Blue lamps inside a delivery robot light the floor beneath it through slots in its bottom plate. Each slot needs a cover that lets the light out and keeps dust and mop water from the lamp.

- Datum: the midpoint between the lamp's two M3 standoffs, which are 48 mm apart across the robot and screw into the plate's upper face.
- The slot is 12 x 70 mm, its long side parallel to the line of standoffs and its middle 10 mm outward from that line.
- The lamp's six LEDs are 12 mm apart in a row 6 mm outward from the line. They should read as one band of light.
- The standoffs are 5.5 mm across flats.
- No load but its own weight.
- 6,000 a year, two to a robot.

Six separate LEDs should look like one band, so the pane is opal acrylic, which scatters the light. At 2 mm it is laser cut from sheet and needs no mould.

The lamp's standoffs already stand beside the slot, so I let them hold the pane as well. Two 3.4 mm holes, 48 mm apart, pass their threads, and no screws are added. The pane is 26 x 76 mm, with its middle 7 mm outward from the holes. It overlaps the slot by 10 mm on the side of the standoffs, 4 mm on the far side and 3 mm at each end.

It lies on top of the plate, so it cannot drop out. Against a knock from below only the standoffs hold it down, and they stand on one side of the slot, so the far edge can spring up off the plate and let mop water in. The pane must therefore be laid in a thin bead of neutral-cure silicone all round the slot, which holds that edge down and seals it. The corners have a 3 mm radius.

CAD program (CadQuery, mm):

```python
"""Glow window. Shuts the bottom plate's slot under a floor lamp."""

import cadquery as cq

SHEET_T = 2
LAMP_HOLES = 48
GLOW_WINDOW, GLOW_WINDOW_OFF = (26, 76, 3), 7  # the pane's two sides and corner radius, and its middle outward from the line of standoffs
CLEAR = {3: 3.4, 4: 4.5, 5: 5.5, 6: 6.6}  # clearance holes

width, length, corner_r = GLOW_WINDOW

window = (
    cq.Workplane("XY")
    .center(GLOW_WINDOW_OFF, 0)
    .rect(width, length)
    .extrude(SHEET_T)
    .edges("|Z")
    .fillet(corner_r)
)
holes = (
    cq.Workplane("XY")
    .pushPoints([(0, -LAMP_HOLES / 2), (0, LAMP_HOLES / 2)])
    .circle(CLEAR[3] / 2)
    .extrude(SHEET_T)
)

result = window.cut(holes)
```
